We need the middle shell of a closed, fanless servo motor; two go in each robot arm, so 2,000 a year. It holds the stator, joins front flange to rear shield and sheds the heat. Measure from its front face, z = 0.
- Stator: steel, Ø130.1, from z = 12 to 76, with Ø124 windings 7 mm beyond each end. A Ø4 hole in its outside sits at mid-length, on +X. Torque 14 N m, peak 42 N m. It runs hot.
- Front flange: 150 mm square, spigot Ø126 × 3.
- Rear shield: seats at z = 88, spigot Ø130 × 3.
- Four M5 tie bolts run the full length at radius 69.5, at 60°, 120°, 240° and 300° from +X.
- Four M12 mounting screws at radius 87.5, on the diagonals, have Ø18 heads on the flange and are reached from behind.

Stay within the flange's square.

Everything but the bore and one cross thread runs straight through, so the frame is an 88 mm length sawn from a 6063 extrusion. The die gives the corner notches for the M12 heads, the tie holes and five flutes a side, which add about 17 mm of skin to each face.

The bore is then turned: Ø126 for the first 12 mm, Ø130 behind. The step stops the stator, and each end takes its neighbour's spigot.

The stator is 0.1 mm larger than its seat, so it is shrunk in and passes its heat to the wall. Aluminium outgrows steel by 11 × 10⁻⁶ × 130 mm per kelvin, so the grip is gone 70 K above shop temperature. An M6 thread at z = 44 therefore takes a dog-point screw that keys the stator against turning.

The tie holes are Ø5.8, coarse clearance for an extruded hole. That leaves 1.6 mm of metal to the bore, the thinnest place, and the bolts' circle allows no more.

The part in build123d (millimetres):

```python
"""Main motor frame."""

import math
from functools import cache
from typing import NamedTuple
from build123d import *

LEAD = 0.6  # lead-in chamfer
PITCH = {3: 0.5, 4: 0.7, 5: 0.8, 6: 1, 8: 1.25, 10: 1.5, 12: 1.75, 16: 2, 20: 2.5}
COARSE_CLEARANCE = {4: 4.8, 5: 5.8}  # ISO 273 coarse, for extruded holes
HEAD = {3: 5.5, 4: 7, 5: 8.5, 6: 10, 8: 13, 10: 16, 12: 18, 16: 24, 20: 30}  # ISO 4762
WAVE_WASHERS = {"6201": (26.4, 31.6, 0.4, 1.6), "6204": (39.2, 46.6, 0.6, 2.2)}  # by bearing: inside, outside, thick, fitted height
BEARINGS = {"6001": (12, 28, 8), "6008": (40, 68, 15), "6201": (12, 32, 10), "6203": (17, 40, 12), "6204": (20, 47, 14), "6206": (30, 62, 16),
            "6805": (25, 37, 7), "6812": (60, 78, 10), "6901": (12, 24, 6), "6907": (35, 55, 10)}


def front(x, y=0, z=0):
    return Plane((x, y, z), (0, 1, 0), (1, 0, 0))


def polar(r, angle):
    return r * math.cos(math.radians(angle)), r * math.sin(math.radians(angle))


def circle_of(count, r, start=None):
    """Evenly spaced points; without a start they straddle the X axis."""
    return [polar(r, (180 / count if start is None else start) + k * 360 / count) for k in range(count)]


def corners(u, v):
    return [(u, v), (-u, v), (-u, -v), (u, -v)]


CENTRE = [(0, 0)]


def path(points):
    """Lines and arcs through corners (u, v), or (u, v, radius) where one is rounded."""
    spots, edges = [Vector(p[0], p[1]) for p in points], []
    last = spots[0]
    for before, corner, after, p in zip(spots, spots[1:], spots[2:], points[1:]):
        way_in, way_out = (corner - before).normalized(), (after - corner).normalized()
        cut_back = p[2] * math.tan(math.radians(way_in.get_angle(way_out)) / 2) if len(p) > 2 else 0
        edges.append(Edge.make_line(last, corner - way_in * cut_back))
        last = corner + way_out * cut_back
        if cut_back:
            edges.append(Edge.make_tangent_arc(corner - way_in * cut_back, way_in, last))
    return edges + [Edge.make_line(last, spots[-1])]


def outline(points, plane=Plane.XY):
    """The face inside a closed path; its first corner is sharp."""
    return plane * Face(Wire(path([*points, points[0]])))


def stepped(rows, bore=False, lead=LEAD):
    """The (r, z) line of an outside or a bore from rows (diameter, from, to), with a lead-in on each free edge."""
    sign, points = -1 if bore else 1, []
    for k, (d, z0, z1) in enumerate(rows):
        steps = [sign * (d - rows[n][0]) / 2 if 0 <= n < len(rows) else 3 * lead for n in (k - 1, k + 1)]
        a, b = (min(lead, round(s / 3, 1)) if d and s > 0.2 else 0 for s in steps)
        points += [(d / 2 - sign * a, z0), (d / 2, z0 + a)] if a else [(d / 2, z0)]
        points += [(d / 2, z1 - b), (d / 2 - sign * b, z1)] if b else [(d / 2, z1)]
    return points


def bored(rows, lead=LEAD):
    return stepped(rows, True, lead)


def turn(points, plane=Plane.XY, mode=Mode.ADD):
    """Revolves an (r, z) section about the plane's normal."""
    revolve(plane * outline(points, Plane.XZ), Axis(plane.origin, plane.z_dir), mode=mode)


@cache
def revolved(points, plane=Plane.XY):
    with BuildPart() as body:
        turn(points, plane)
    return body.part


class Holes(NamedTuple):
    """Drilled, tapped or reamed holes. head: a counterbore's diameter and depth; screw: the size that passes or screws in; point: the drill's, where it counts."""
    name: str
    plane: Plane
    points: list
    d: float
    depth: float
    kind: str = "drill"
    through: bool = True
    head: tuple = (0, 0)
    pitch: float = 0
    screw: int = 0
    point: float = 0

    @property
    def drilled(self):
        """Diameter and full depth of the drilled hole."""
        below = 0 if self.through else 2 * self.pitch if self.kind == "tap" else 0.6 * (self.kind == "ream")
        return {"drill": self.d, "tap": round(self.d - self.pitch + 0.01, 1), "ream": round(self.d - 0.2, 1)}[self.kind], self.depth + below

    def cut(self):
        sizes = sorted({(self.d, self.depth), self.head, self.drilled if not self.through else (0, 0)} - {(0, 0)})
        line = [(0, -sizes[0][1] - self.point * sizes[0][0])]
        for (d, depth), (_, next_depth) in zip(sizes, [*sizes[1:], (0, 0)]):
            line += [(d / 2, -depth), (d / 2, -next_depth)]
        with Locations(self.plane), Locations(*self.points):
            add(revolved((*line, (0, 0))), mode=Mode.SUBTRACT)


def tapped(name, plane, points, screw, depth, through=False, pitch=0):
    return Holes(name, plane, points, screw, depth, "tap", through, pitch=pitch or PITCH[screw], screw=screw)


class Motor(NamedTuple):
    """A servo along Z: its flange's face at z = 0, its shaft toward -Z, its sockets toward +X."""
    name: str
    family: str
    watts: int
    torque: float
    side: float
    flange: float
    pilot: tuple  # diameter, height
    bolts: tuple  # radius, size
    ties: tuple  # radius, size, length; they clamp shield and frame to the flange
    cover_screws: tuple  # radius, length; of the ties' size
    stator: tuple  # outside, inside, end winding
    stack: float
    shaft: int
    reach: float  # of the shaft's end
    end_screw: int
    rotor_bore: float
    bearings: tuple
    seal: tuple
    brake: tuple  # diameter, length, bore, screws' radius, their size, their length, depth of its driving flat
    cover: tuple  # flange, body's diameter, shoulder, dome's diameter, height, sockets' face
    box: tuple  # the cover's wiring box: width, height, and the places (y, z) of the encoder's and the power socket
    lead: tuple  # x, y and diameter of the stator lead's hole
    power: tuple  # the socket's thread, its amperes, its cable's diameter

    @property
    def inner_face(self):
        return self.flange + MOTOR_SPIGOT

    @property
    def stack_from(self):
        return self.inner_face + 2 + self.stator[2]

    @property
    def stack_to(self):
        return self.stack_from + self.stack

    @property
    def frame_end(self):
        return self.stack_to + self.stator[2] + 2 + MOTOR_SPIGOT

    @property
    def shield(self):
        return BEARINGS[self.bearings[1]][2]

    @property
    def rear_bearing(self):
        """It slides in the shield, ahead of a wave washer."""
        return self.frame_end - MOTOR_SPIGOT - WAVE_WASHERS[self.bearings[1]][3]

    @property
    def shield_end(self):
        return self.frame_end + self.shield

    @property
    def shoulder(self):
        return -self.pilot[1] - 1

    @property
    def key_at(self):
        return self.shoulder - self.reach / 2 - 1

    @property
    def bolt_ring(self):
        return circle_of(4, self.bolts[0])

    @property
    def tie_ring(self):
        return [polar(self.ties[0], a) for a in TIE_ANGLES]

    @property
    def cover_ring(self):
        return circle_of(4, self.cover_screws[0])

    @property
    def brake_ring(self):
        return circle_of(3, self.brake[3])


MOTOR_SPIGOT = 3
STATOR_LEDGE = 4
TIE_ANGLES = (60, 120, 240, 300)
DOG_SCREW = (6, 12, 3, (4, 3))  # size, length, key, and its point's diameter and length
MAIN_MOTOR = Motor("Main", "Main", 2900, 14, 150, 14, (100, 6), (87.5, 12), (69.5, 5, 110), (69.5, 16), (130, 96, 7), 64, 24, 45, 8, 32, ("6206", "6204"), (30, 47),
                   (100, 32, 18, 42, 5, 45, 2.5), (8, 128, 48, 78, 74, 70), (80, 79, (-24, 50), (13, 54)), (47, -28, 12), (36, 120, 12))


def motor_frame_section(m):
    """The extrusion: corners cut back for the mounting screws, cooling flutes, and holes for the ties."""
    notch = m.bolt_ring[0][0] - HEAD[m.bolts[1]] / 2 - 2
    with BuildSketch() as section:
        Rectangle(m.side, m.side)
        with Locations(*corners(notch + m.side / 2, notch + m.side / 2)):
            RectangleRounded(m.side, m.side, HEAD[m.bolts[1]] / 2 + 2, mode=Mode.SUBTRACT)
        with PolarLocations(m.side / 2, 4), GridLocations(1, m.side / 9, 1, 5):
            Circle(m.side / 50, mode=Mode.SUBTRACT)
        with Locations(*m.tie_ring):
            Circle(COARSE_CLEARANCE[m.ties[1]] / 2, mode=Mode.SUBTRACT)
    return section.face()


def motor_frame_bore(m):
    """From the frame's front: a ledge for the stator, then its seat."""
    ledge = m.stack_from - m.flange
    return bored([(m.stator[0] - STATOR_LEDGE, 0, ledge), (m.stator[0], ledge, m.frame_end - m.flange)], 0.4)


def stator_screw(m):
    """For the dog screw that keys the shrunk-in stator against turning."""
    wall = (m.side - m.stator[0]) / 2
    return tapped("stator screw's thread", front(m.side / 2, 0, m.stack_from - m.flange + m.stack / 2), CENTRE, DOG_SCREW[0], wall + 1, through=True)


m = MAIN_MOTOR

length = m.frame_end - m.flange
with BuildPart() as frame:
    extrude(motor_frame_section(m), length, (0, 0, 1))
    turn([(0, 0), *motor_frame_bore(m), (0, length)], mode=Mode.SUBTRACT)
    stator_screw(m).cut()

result = frame.part
```
